In a prosthetic shin, a Ø6 pin with a magnet in its end slides up and down past a sensor board as the knee bends. One part must guide the pin and hold and shield the board.

Datum: x right from the mid-plane; y forward and z up from the pin's lowest centre. The pin travels from z 0 to 46, with its magnet end at x 17. Its link sweeps x 20.1 to 24.1, forward of y −4.5. The board is 1 mm thick, x 13.4 to 14.4, y −12 to 7, z −2.5 to 42.5, with sensors facing the pin. Its upper rear corner is cut off, from y −5 at the top to z 30 at the rear. It has screw holes at y −8.3, z 0.8 and 13, and leads leaving rearward at z 20 to 27.

The frame's front wall is at y 18, with 2.2 mm tapping screws through it at x 17.2, z 1.5 and 17. A damper reaches x 12, and another part comes up to z −3.1. Side load is under 2 N; expect splashes. 300 a year.

Channel, bracket and shroud in one piece would be awkward to mill and too few to mould at 300 a year, so I print it from PA12 powder. Nylon also slides well against a steel pin at 2 N.

The channel is 6.4 mm wide, 0.4 more than the pin, with 2.5 mm rails. It runs from z −2.5 to 46.5, so the pin's centre never leaves it. Its floor is 0.9 mm thick and 0.2 clear of the magnet, which keeps the magnet close to the sensors and the channel's water off them.

The shroud has 0.8 mm walls, 0.3 mm clear of the board's edge. The board goes in from the left and closes that side, and I fill the gap round its edge with a bead of soft sealant. The bottom stays open, only 2.5 mm below the lowest sensor, so the shroud alone doesn't keep splashes out. I therefore ask the board's designer for a coat of acrylic varnish, about 0.05 mm thick, on all of the board but its socket, before it goes in. A window at the rear lets the leads out. Once they are plugged in, I fill it with soft potting that also covers the socket's mouth, which has no varnish. Sealant, varnish and potting aren't printed, so the model below leaves them out. Two Ø5 posts take the board's screws. A web 5 mm thick reaches the front wall, with 1.7 mm pilot holes for the tapping screws.

The part in build123d (millimetres):

```python
"""Link guide. A channel for the link's pin, with a shroud for the angle board on its back.
x and y are the brief's; z is 123 more, so the pin's lowest centre is at z 123."""

from build123d import *

KNEE_Y = 1
LINK_EYE = (4.3, -26)  # the pin at the link's upper end, as (y, z) from the knee axis
BAY_Y = 18
GUIDE_SCREWS = [(17.2, 124.5), (17.2, 140)]
LINK_END = (-5.3, -94.5)
GUIDE_PIN_D = 6
GUIDE_PIN_X = 17
GUIDE_Y = KNEE_Y + LINK_EYE[0] + LINK_END[0]
GUIDE_X, GUIDE_Z, GUIDE_WEB_TOP, GUIDE_RAIL, GUIDE_PLAY = (15.9, 19.4), (120.5, 169.5), 155, 2.5, 0.4
ANGLE_BOARD_X, ANGLE_BOARD_T = 13.4, 1
ANGLE_BOARD = [(-12, GUIDE_Z[0]), (7, GUIDE_Z[0]), (7, 165.5), (-5, 165.5), (-12, 153)]  # (y, z)
ANGLE_BOARD_HOLES = [(-8.3, 123.8), (-8.3, 136)]
POST_D = 5
PILOT_D = 1.7
BOARD_ROOM = 0.3  # round the board's edge, filled with soft sealant
POTTING_Y = (-14.3, -12.1)
POTTING_H = 3.4
ANGLE_WINDOW_Z = (143, 150)  # filled with potting once the leads are plugged in
SHROUD_X, SHROUD_T = (12.8, 18.6), 0.8  # the shroud is open below, at the window, and on the left, where the board closes it


def side_plane(x):
    """Sketch plane across the knee axis: its x is the product's y, its y the product's z."""
    return Plane.YZ.offset(x)


def rod_along(start, end, d):
    """A cylinder from one point to another."""
    run = Vector(end) - Vector(start)
    return Solid.make_cylinder(d / 2, run.length, Plane(start, z_dir=run))


def bore(start, end, d):
    """Cuts a round hole in the piece being built."""
    add(rod_along(start, end, d), mode=Mode.SUBTRACT)


def block(x, y, z, mode=Mode.ADD):
    """A box between two values on each axis."""
    low = [min(span) for span in (x, y, z)]
    add(Solid.make_box(*[max(span) - min(span) for span in (x, y, z)], Plane(tuple(low))), mode=mode)


def slab(outline, x, grow=0):
    """A (y, z) outline, grown or shrunk all round, between two values of x."""
    with BuildPart() as solid:
        with BuildSketch(side_plane(x[0])):
            Polygon(*outline, align=None)
            if grow:
                offset(amount=grow, kind=Kind.INTERSECTION)
        extrude(amount=x[1] - x[0], dir=(1, 0, 0))
    return solid.part


ANGLE_BOARD_TOP = ANGLE_BOARD_X + ANGLE_BOARD_T

half, back = (GUIDE_PIN_D + GUIDE_PLAY) / 2, ANGLE_BOARD_TOP
with BuildPart() as guide:
    add(slab(ANGLE_BOARD, SHROUD_X, BOARD_ROOM + SHROUD_T))
    add(slab(ANGLE_BOARD, (SHROUD_X[0], SHROUD_X[1] - SHROUD_T), BOARD_ROOM), mode=Mode.SUBTRACT)
    split(bisect_by=Plane.XY.offset(GUIDE_Z[0]))
    block((back, back + POTTING_H), POTTING_Y, ANGLE_WINDOW_Z, Mode.SUBTRACT)
    block(GUIDE_X, (GUIDE_Y - half - GUIDE_RAIL, GUIDE_Y + half + GUIDE_RAIL), GUIDE_Z)
    block(GUIDE_X, (GUIDE_Y, BAY_Y), (GUIDE_Z[0], GUIDE_WEB_TOP))
    block((back, GUIDE_X[1]), (ANGLE_BOARD[1][0] - 0.8, BAY_Y), (GUIDE_Z[0], GUIDE_WEB_TOP))
    for y, z in ANGLE_BOARD_HOLES:
        add(rod_along((back, y, z), (back + 6.2, y, z), POST_D))
        block(GUIDE_X, (y, GUIDE_Y - half), (z - POST_D / 2, z + POST_D / 2))
    block((GUIDE_PIN_X - 0.2, GUIDE_X[1]), (GUIDE_Y - half, GUIDE_Y + half), GUIDE_Z, Mode.SUBTRACT)
    for x, z in GUIDE_SCREWS:
        bore((x, BAY_Y, z), (x, BAY_Y - 8.5, z), PILOT_D)
    for at in ANGLE_BOARD_HOLES:
        bore((back, *at), (back + 6.2, *at), PILOT_D)

result = guide.part
```
